Two of these stand out from the fixed housing of a robot feedthrough and straddle a rod on the robot's wrist, so that the housing does not turn with the tool.

Distances are from the post's seat on the housing, outwards.
- Seats: flat pockets of diameter 16, 29 mm apart, each with a central M6 thread 10.7 deep.
- Rod: 12 mm across, square to the posts and midway between them, its centre 28.5 mm out. It needs about 1 mm of play, as it may be misaligned.
- Sideways load from drag: 50 N at the rod.
- Knock: 300 N at the tip, in any direction.
- Shop air, 5 to 60 °C.
- 800 a year.

The rod's far side lies 34.5 mm from the seat, so a post of 38.5 mm covers it with 4 mm to spare. At diameter 15.9 the post drops into its 16 mm pocket, and the gap between two posts is 29 - 15.9 = 13.1 mm, which gives the rod 1.1 mm of play.

The knock decides the strength: 300 N × 38.5 mm = 11.6 N m at the root. With the 6.6 mm screw hole the section there sees 30 MPa, little for 6061-T6.

Everything is round, so the post is turned from bar and parted off, and its seat end is faced. One M6 × 35 screw holds it; at 8 kN it keeps the seat shut to 18 N m. An 11 mm mouth, 12.5 deep, sinks the head out of the way and lets the screw reach 9 mm into the housing. The outer edge has a 0.5 mm chamfer.

The part in build123d (millimetres):

```python
"""Torque post."""

from build123d import *

SMALL_EDGE = 0.3
POST_D, POST_L, POST_EDGE = 16, 38.5, 0.5
POST_MOUTH_D = 11
POST_MOUTH = 12.5
POST_HOLE_D = 6.6
POST_PLAY = 0.1


def half_section(*outline):
    """Half section of a turned piece, from (diameter, z) corners."""
    with BuildSketch(Plane.XZ) as half:
        Polygon(*[(d / 2, z) for d, z in outline], align=None)
    return half.sketch


POST_OUTSIDE_D = POST_D - POST_PLAY
POST_OUTSIDE = [
    (POST_OUTSIDE_D - 2 * POST_EDGE, POST_L), (POST_OUTSIDE_D, POST_L - POST_EDGE), (POST_OUTSIDE_D, SMALL_EDGE), (POST_OUTSIDE_D - 2 * SMALL_EDGE, 0)]
POST_INSIDE = [
    (POST_MOUTH_D + 2 * SMALL_EDGE, POST_L), (POST_MOUTH_D, POST_L - SMALL_EDGE), (POST_MOUTH_D, POST_L - POST_MOUTH), (POST_HOLE_D, POST_L - POST_MOUTH)]

with BuildPart() as post:
    revolve(half_section(*POST_OUTSIDE, (POST_HOLE_D, 0), *POST_INSIDE[::-1]), Axis.Z)

result = post.part
```
